The drive of a robot's camera head needs a pinion that can slip when somebody forces the head round by hand. It must turn four times for each turn of a 76-tooth aluminium gear, module 1.5 with a 20° pressure angle and a 12 mm face, at 71.25 mm between centres. It rides on a wavy spring-steel tolerance ring, 12 mm inside, 14 mm outside and 8 mm long, which slips at 3 N m, and is kept between a 20 mm shoulder and a retaining clip 9.5 mm above it. It works in grease, and 100 are made a year.

A quarter of 76 teeth is 19, and module 1.5 × (76 + 19) / 2 confirms the 71.25 mm centres.

The clutch caps the load. 3 N m at the 14.25 mm pitch radius is 210 N, and on a 9.5 mm face that bends a tooth with roughly 47 MPa. Strength would allow softer metals; C45 steel is chosen for the bore, where a spring-steel ring rubs each time the clutch slips. Nickel plating keeps off rust.

The blank is turned, its bore is reamed to 14 mm for an even grip, and the teeth are hobbed. Between bore and tooth roots 5.4 mm of steel remain, so the ring's pressure does not spread the teeth. The full 9.5 mm between shoulder and clip is used, which covers the 8 mm ring. A 0.5 mm chamfer at one end of the bore leads the ring in during pressing.

The part in CadQuery (millimetres):

```python
"""Slip pinion."""

import math
import cadquery as cq

MODULE = 1.5
PINION_TEETH = 19
BACKLASH = 0.1
PINION_HUB = 8
PINION_L = 17.5
CLUTCH_RING = (14, 12, 8)


def involute_wheel(teeth):
    """Spur gear outline of 20 degrees, with a tooth on +x."""
    pitch_r, pressure = MODULE * teeth / 2, math.radians(20)
    base_r, root_r, tip_r = pitch_r * math.cos(pressure), pitch_r - 1.25 * MODULE, pitch_r + MODULE
    start_r = max(base_r, root_r)
    radii = [start_r + (tip_r - start_r) * k / 4 for k in range(5)]

    def polar(r, angle):
        return r * math.cos(angle), r * math.sin(angle)

    def flank(tooth, side, r):
        roll = math.acos(min(base_r / r, 1))
        half = (math.pi * MODULE / 2 - BACKLASH) / (2 * pitch_r) + math.tan(pressure) - pressure - math.tan(roll) + roll
        return polar(r, 2 * math.pi * tooth / teeth + side * half)

    outline = cq.Workplane("XY").moveTo(*flank(0, -1, root_r))
    for k in range(teeth):
        up = [flank(k, -1, r) for r in radii]
        down = [flank(k, 1, r) for r in reversed(radii)]
        if base_r > root_r:
            outline = outline.lineTo(*up[0])
        outline = (
            outline
            .threePointArc(up[1], up[2])
            .threePointArc(up[3], up[4])
            .threePointArc(polar(tip_r, 2 * math.pi * k / teeth), down[0])
            .threePointArc(down[1], down[2])
            .threePointArc(down[3], down[4])
        )
        if base_r > root_r:
            outline = outline.lineTo(*flank(k, 1, root_r))
        outline = outline.threePointArc(
            polar(root_r, 2 * math.pi * (k + 0.5) / teeth), flank((k + 1) % teeth, -1, root_r)
        )
    return outline.close()


result = (
    involute_wheel(PINION_TEETH)
    .extrude(PINION_L - PINION_HUB)
    .faces(">Z").workplane(origin=(0, 0, 0))
    .hole(CLUTCH_RING[0])
    .faces("<Z").edges().filter(lambda e: e.IsClosed())
    .chamfer(0.5)
)
```
